- Core of a lamp's ball joint: it ties a 14 mm plastic ball to the lamp above.
- Lengths are from the ball's centre. The ball is moulded round the stud's lower end and must never turn or pull off.
- The joint's housing has a mouth 12.2 mm across, whose upper edge lies at 4 mm. The stud must lean 40° in it.
- At 90° the stud lies in a notch 5 mm wide that ends 12.75 mm out.
- A threaded disc, 1/4-20 UNC and 7.5 mm high, sits with its underside at 13 mm.
- Above the disc, the same thread passes a 1.8 mm wall and enters a nut 5.6 mm high. It must not stand out beyond the nut.
- Bending: 0.55 N·m in use. The joint slips somewhere between 1 and 3.5 N·m.
- 200,000 a year.

The lean sets the neck's size, and the neck sets the material. To lean 40° in that mouth it is 3.9 mm thick where it leaves the ball, widening to 4.8 mm at the disc, which still fits the notch.

At 3.9 mm the section is 5.8 mm³, so 0.55 N·m gives 95 N/mm². Bolt steel 23MnB4, hardened to class 8.8, yields at 640 N/mm², or about 3.7 N·m. The joint slips first. A hard fall can still bend the neck.

The blank is headed from wire, its thread rolled and its neck turned, then it is hardened and plated. A knurled head 8 mm across and 6 mm high, centred in the ball, anchors the plastic.

The 1/4-20 thread runs from 13 to 26.5 mm. That leaves 6 mm above the disc and puts 4.2 mm into the nut, with nearly three full turns behind the chamfered tip.

The model, in FreeCAD:

```python
"""Ball stud."""

import FreeCAD as App
import Part
from FreeCAD import Vector
from math import sqrt

UNC_D = 6.35
STUD_OUT = 6  # how far the stud projects above the disc
BALL_D = 14
NECK_L = 13
NECK_FOOT_D = 3.9
NECK_TOP_D = 4.8
STUD_HEAD_D, STUD_HEAD_H = 8, 6  # knurled head inside the ball
DISC_H = 7.5
NECK_START = sqrt(BALL_D ** 2 - NECK_FOOT_D ** 2) / 2
STUD_L = NECK_L + DISC_H + STUD_OUT

m, r, h = UNC_D / 2, STUD_HEAD_D / 2, STUD_HEAD_H / 2
radius = 0.5
n = NECK_FOOT_D / 2
k = radius * (1 - sqrt(0.5))  # inset of an arc's midpoint from its corner


def line(*points):
    return Part.makePolygon([Vector(x, 0, z) for x, z in points]).Edges


def arc(*points):
    return [Part.Arc(*[Vector(x, 0, z) for x, z in points]).toShape()]


edges = (
    line((0, -h), (r - radius, -h))
    + arc((r - radius, -h), (r - k, -h + k), (r, -h + radius))
    + line((r, -h + radius), (r, h - radius))
    + arc((r, h - radius), (r - k, h - k), (r - radius, h))
    + line((r - radius, h), (n + radius, h))
    + arc((n + radius, h), (n + k, h + k), (n, h + radius))
    + line(
        (n, h + radius),
        (n, NECK_START),
        (NECK_TOP_D / 2, NECK_L),
        (m, NECK_L + 0.8),
        (m, STUD_L - 0.8),  # 1/4-20 UNC
        (m - 0.8, STUD_L),
        (0, STUD_L),
        (0, -h),
    )
)

profile = Part.Face(Part.Wire(edges))
result = profile.revolve(Vector(0, 0, 0), Vector(0, 0, 1), 360)
Part.show(result)
```
